One plate carries both axes of a bench-top sample changer. Datum: carousel axis, x forward.

It stands on six Ø12 pillars, M5 threads up, at x −349, −140, 55, y ±55.

Below:
- Bearing flange Ø76, Ø37 open inside, four M4 on Ø64 at 45°.
- Motor bracket, M4 at x −113, −87, y ±40.
- Fork bracket, M4 at x 81, y ±9.5.

Above:
- Tower: M5 at x −341.8, −292.8, y ±41; 5 mm dowels at (−327.8, −41), (−305.8, 41).
- Its motor passes through, 52 × 46 at x −311.3; cable bush Ø14 at (−324.8, 36).
- Collar, three M3 on Ø52 from 0°.
- Sensor nuts and plug hang through within x −255 to −203, y ±15.

A sheet deck lies flat on top. Worst load: 100 N down at x −152, through the tower. Dry; 100 yearly.

Spindle and tower must stay true to each other, so their locating features belong in one plate. It is 8 mm 6061-T6, 452 × 132 mm, laser cut.

The flange seat (76.05 mm) and pillar seats (12.2 mm), each 1 mm deep, are then milled from below in the same setting as the dowel holes. The M3, M4 and M5 threads go right through. Pillar screws are countersunk from above, so the deck lies flat.

A 124 × 102 mm window gives the sensor's nuts and plug room. A second window and an 88 mm waist save weight.

The first window leaves two 15 mm strips ahead of the tower. With 100 N at x −152, the pillars at −140 carry 94 N. At the window's rear edge that is 94 × 137 = 12.9 N m, and 12,900 / (2 × 15 × 8² / 6) = 40 MPa, far below this alloy's yield of about 240 MPa.

The part in build123d (millimetres):

```python
"""Chassis. Seats for housing and pillars are milled from below in one setting with the tower's dowel holes."""

from math import cos, radians, sin
from build123d import *

SHEET = 1.2
CHASSIS_T, CHASSIS_X, CHASSIS_W, SEAT = 8, (-360, 92), 132, 1
CHASSIS_WINDOWS = [(-215, 124, 102), (-88, 76, 52)]                  # middle, length and width
CHASSIS_WAIST = (-22, 110, 88)
PILLAR_D = 12
PILLARS = [(x, y) for x in (-349, -140, 55) for y in (-55, 55)]
DRIVE_X = -100
HAT_SLOTS = (26, 80)
LIP_D = 37
FLANGE_D = 76
FLANGE_PCD = 64
FORK_HOLES = 19
FORK_SCREW_X = 81
SEAL_PCD = 52
TOWER_X = -363
SPINE_T = 10
SPINE_X = TOWER_X + SHEET + SPINE_T                 # its front face
SCREW_OUT = 38
SCREW_X = SPINE_X + SCREW_OUT
TOWER_SCREWS = [(x, y) for x in (-28, 21) for y in (-41, 41)]        # from the screw's axis
TOWER_DOWELS, BUSH_AT, BUSH_D = [(-14, -41), (8, 41)], (-11, 36), 14
MOTOR_WINDOW = (52, 46)
CLEAR = {3: 3.4, 4: 4.5, 5: 5.5}
COUNTERSINK = {3: 6.72, 4: 8.96, 5: 11.2}           # ISO 10642
LEAD_IN = 0.4
FLANGE_SEAT = FLANGE_D + 0.05
PILLAR_SEAT = PILLAR_D + 0.2
DOWEL_FIT = 0.02                                    # reamed so much under where a dowel is pressed, and over where it slides
DOWN = (Align.CENTER, Align.CENTER, Align.MAX)
PX = (1, 0, 0)
PY = (0, 1, 0)
PZ = (0, 0, 1)
NZ = (0, 0, -1)


def at(x, y, z, axis=PZ, x_dir=None):
    """A place whose own z points along axis."""
    return Plane((x, y, z), x_dir=x_dir or (PY if abs(axis[0]) == 1 else PX), z_dir=axis).location


def circle_of(r, count, start=0):
    return [(r * cos(radians(start + 360 * k / count)), r * sin(radians(start + 360 * k / count))) for k in range(count)]


def corners(dx, dy):
    return [(x * dx / 2, y * dy / 2) for x in (-1, 1) for y in (-1, 1)]


def drill(places, d, depth, lead_in=0):
    """Holes that run into the part against each place's z."""
    with Locations(*places):
        Cylinder(d / 2, depth, align=DOWN, mode=Mode.SUBTRACT)
        if lead_in:
            Cone(d / 2, d / 2 + lead_in, lead_in, align=DOWN, mode=Mode.SUBTRACT)


def countersink(places, d, depth):
    drill(places, CLEAR[d], depth, (COUNTERSINK[d] - CLEAR[d]) / 2)


HAT_SCREWS = [(DRIVE_X + x, y) for x, y in corners(*HAT_SLOTS)]
FORK_SCREWS = [(FORK_SCREW_X, s * FORK_HOLES / 2) for s in (-1, 1)]
FLANGE_SCREWS, SEAL_SCREWS = circle_of(FLANGE_PCD / 2, 4, 45), circle_of(SEAL_PCD / 2, 3)
DECK_SCREWS = [(SCREW_X + x, y) for x, y in TOWER_SCREWS]
DECK_DOWELS = [(SCREW_X + x, y) for x, y in TOWER_DOWELS]
DECK_BUSH, WINDOW_X = (SCREW_X + BUSH_AT[0], BUSH_AT[1]), SCREW_X + 2.5

with BuildPart() as chassis:
    with BuildSketch():
        with Locations((sum(CHASSIS_X) / 2, 0)):
            RectangleRounded(CHASSIS_X[1] - CHASSIS_X[0], CHASSIS_W, 8)
        Circle(LIP_D / 2, mode=Mode.SUBTRACT)
        with Locations(*[(CHASSIS_WAIST[0], s * (CHASSIS_WAIST[2] / 2 + 20)) for s in (-1, 1)]):
            RectangleRounded(CHASSIS_WAIST[1], 40, 12, mode=Mode.SUBTRACT)
        for x, length, width in CHASSIS_WINDOWS + [(WINDOW_X, *MOTOR_WINDOW)]:
            with Locations((x, 0)):
                RectangleRounded(length, width, 5, mode=Mode.SUBTRACT)
        with Locations(DECK_BUSH):
            Circle(BUSH_D / 2 + 0.25, mode=Mode.SUBTRACT)
    extrude(amount=CHASSIS_T)
    drill([at(0, 0, 0, NZ)], FLANGE_SEAT, SEAT, LEAD_IN)
    drill([at(x, y, 0, NZ) for x, y in PILLARS], PILLAR_SEAT, SEAT, LEAD_IN)
    countersink([at(x, y, CHASSIS_T) for x, y in PILLARS], 5, CHASSIS_T)
    for points, d in ((DECK_SCREWS, 5), (DECK_DOWELS, 5 - DOWEL_FIT), (FLANGE_SCREWS + HAT_SCREWS + FORK_SCREWS, 4), (SEAL_SCREWS, 3)):
        drill([at(x, y, CHASSIS_T) for x, y in points], d, CHASSIS_T)

result = chassis.part
```
